This rail is the front of a rocking chair's woven cane seat, 22 mm thick, and the sitter's thighs rest on it. Measured from the middle of its front edge, the two front legs enter from below 198 mm to each side and 33 mm back. They lean 3 degrees outward and 3.5 degrees forward toward the floor, and end in tenons 18.9 mm across and 16 mm long above 27 mm shoulders. The side rails butt against it 70 mm back, between 163 and 223 mm from the centreline. The cane's front row lies 46 mm back, 352 mm long at 16 mm pitch, and one more hole on each side lies 62 mm back and 175 mm out; bundles of 4.6 mm pass through. A sitter on the edge puts 600 N between the legs. It lives in heated rooms, and 300 are needed a year.

The rail has to carry 600 N between legs 396 mm apart: 59 N m at the middle. It is maple, routed to a template with the grain along its length. At the middle it is 57.5 mm wide, which leaves 11.5 mm from the hole row to the opening. Leaving out the moulded edge and one hole, the stress stays under 20 MPa.

The leg sockets are 19 mm across and stop at least 3.5 mm below the top face. Around each, a 28 mm spot face is cut square to the leaning leg, so that the whole shoulder bears.

Two 10 mm dowels join each side rail. Their holes go only 21 mm deep here, which keeps about 6 mm of wood to the leg sockets. The cane holes are 5 mm. The inner edge is rounded to 2 mm for the cane, and the front has a thumbnail moulding of 10 mm radius under the thighs.

CAD program (CadQuery, mm):

```python
"""Seat front rail."""

from math import radians, sqrt, tan
import cadquery as cq

ROOM = 1  # for glue: under each pin's end
EASE = 2  # radius of eased edges
DOWEL_D, DOWEL_L = 10, 50  # stock beech dowel 10 x 50
DOWEL_SHIFT = 5  # into the side rails, to keep clear of the leg sockets
CANE_HOLE = 5
PITCH = 16
MARGIN = 11.5  # from a row of holes to the opening
SEAT_T, SEAT_W, SEAT_CORNER = 22, 450, 14
HIP_Y = 257  # its sides turn in
JOINT_Y, DOWEL_X = 70, (188, 208)  # at the front ends of the side rails
CANE_Y, SEAT_ROWS, SEAT_COLUMNS = 46, 22, (22, 20)
OPENING_R, UNDER_R = 8, 4
THUMB_R, THUMB_STEP = 10, 2  # thumbnail moulding
POST_W, POST_Y, SPAN = 25, 405, 363
POST_X = (SPAN + POST_W) / 2
BRACE_ANGLE = 5
LEG_X = 198
LEG_Y = 33
SPLAY = 3
LEG_RAKE = 3.5
LEG_PIN_D = 19
LEG_PIN_L = 16
SPOT_D, SPOT_DEEP = 28, 1.2  # faces square to the leg, on which its shoulders bear
LEG_TILT = cq.Location((0, 0, 0), (1, 0, 0), -LEG_RAKE) * cq.Location((0, 0, 0), (0, 1, 0), -SPLAY)
LEG_SOCKET, LEG_SOCKET_L = cq.Location((LEG_X, LEG_Y, 0)) * LEG_TILT, SPOT_DEEP + LEG_PIN_L + ROOM / 2


def seat_holes():
    """The cane holes of the front rail."""
    front, rear = (n * PITCH / 2 for n in SEAT_COLUMNS)
    row = [(k * PITCH - front, CANE_Y) for k in range(SEAT_COLUMNS[0] + 1)]
    x = front + (rear - front) / SEAT_ROWS
    return row + [(-x, CANE_Y + PITCH), (x, CANE_Y + PITCH)]


def seat_edge():
    """The corners of the outer edge, from hip to hip round the front."""
    slope = tan(radians(BRACE_ANGLE))
    hip_x = POST_X + POST_W / 2 + (POST_Y - ROOM - HIP_Y) * slope
    return [(-hip_x, HIP_Y), (-SEAT_W / 2, 0), (SEAT_W / 2, 0), (hip_x, HIP_Y)]


def seat_opening():
    front, rear = (n * PITCH / 2 for n in SEAT_COLUMNS)
    end = CANE_Y + SEAT_ROWS * PITCH
    return (
        cq.Workplane("XY")
        .polyline([(-front, CANE_Y), (front, CANE_Y), (rear, end), (-rear, end)])
        .close()
        .offset2D(-MARGIN, "intersection")
        .extrude(SEAT_T)
        .edges("|Z")
        .fillet(OPENING_R)
    )


def moulding():
    """What the moulding cutter takes, round the front of the seat."""
    points = [cq.Vector(x, y, 0) for x, y in seat_edge()]
    path = cq.Wire.makePolygon(points).fillet(SEAT_CORNER)
    along = (points[1] - points[0]).normalized()
    inward = cq.Vector(0, 0, 1).cross(along)
    top = SEAT_T - THUMB_STEP
    low = top - THUMB_R
    return (
        cq.Workplane(cq.Plane(points[0], inward, along))
        .moveTo(-THUMB_STEP, low)
        .lineTo(THUMB_STEP, low)
        .threePointArc(
            (THUMB_STEP + THUMB_R * (1 - sqrt(0.5)), low + THUMB_R * sqrt(0.5)),
            (THUMB_STEP + THUMB_R, top),
        )
        .lineTo(THUMB_STEP + THUMB_R, SEAT_T + THUMB_STEP)
        .lineTo(-THUMB_STEP, SEAT_T + THUMB_STEP)
        .close()
        .sweep(path, transition="transformed")
    )


rail = (
    cq.Workplane("XY")
    .polyline(seat_edge())
    .close()
    .extrude(SEAT_T)
    .edges("|Z")
    .edges("<Y")
    .fillet(SEAT_CORNER)
    .faces("<Z")
    .edges()
    .fillet(UNDER_R)
    .cut(moulding())
    .cut(seat_opening())
    .intersect(cq.Workplane("XY").box(2 * SEAT_W, 2 * JOINT_Y, 3 * SEAT_T))
)

# the upper edge of the opening
half = SEAT_COLUMNS[0] * PITCH / 2
rail = (
    rail.faces(">Z")
    .edges(cq.selectors.BoxSelector((-half, CANE_Y, 0), (half, JOINT_Y - ROOM, 2 * SEAT_T)))
    .fillet(EASE)
)

cane_holes = cq.Workplane("XY").pushPoints(seat_holes()).circle(CANE_HOLE / 2).extrude(SEAT_T)

socket = (
    cq.Workplane(cq.Plane(LEG_SOCKET))
    .circle(LEG_PIN_D / 2)
    .extrude(LEG_SOCKET_L)
    .union(cq.Workplane(cq.Plane(LEG_SOCKET)).circle(SPOT_D / 2).extrude(SPOT_DEEP, both=True))
)

dowel_holes = (
    cq.Workplane("XZ", origin=(0, JOINT_Y + DOWEL_SHIFT, SEAT_T / 2))
    .pushPoints([(way * x, 0) for x in DOWEL_X for way in (1, -1)])
    .circle(DOWEL_D / 2)
    .extrude(DOWEL_L / 2 + ROOM)
)

result = rail.cut(cane_holes).cut(socket).cut(socket.mirror("YZ")).cut(dowel_holes)
```
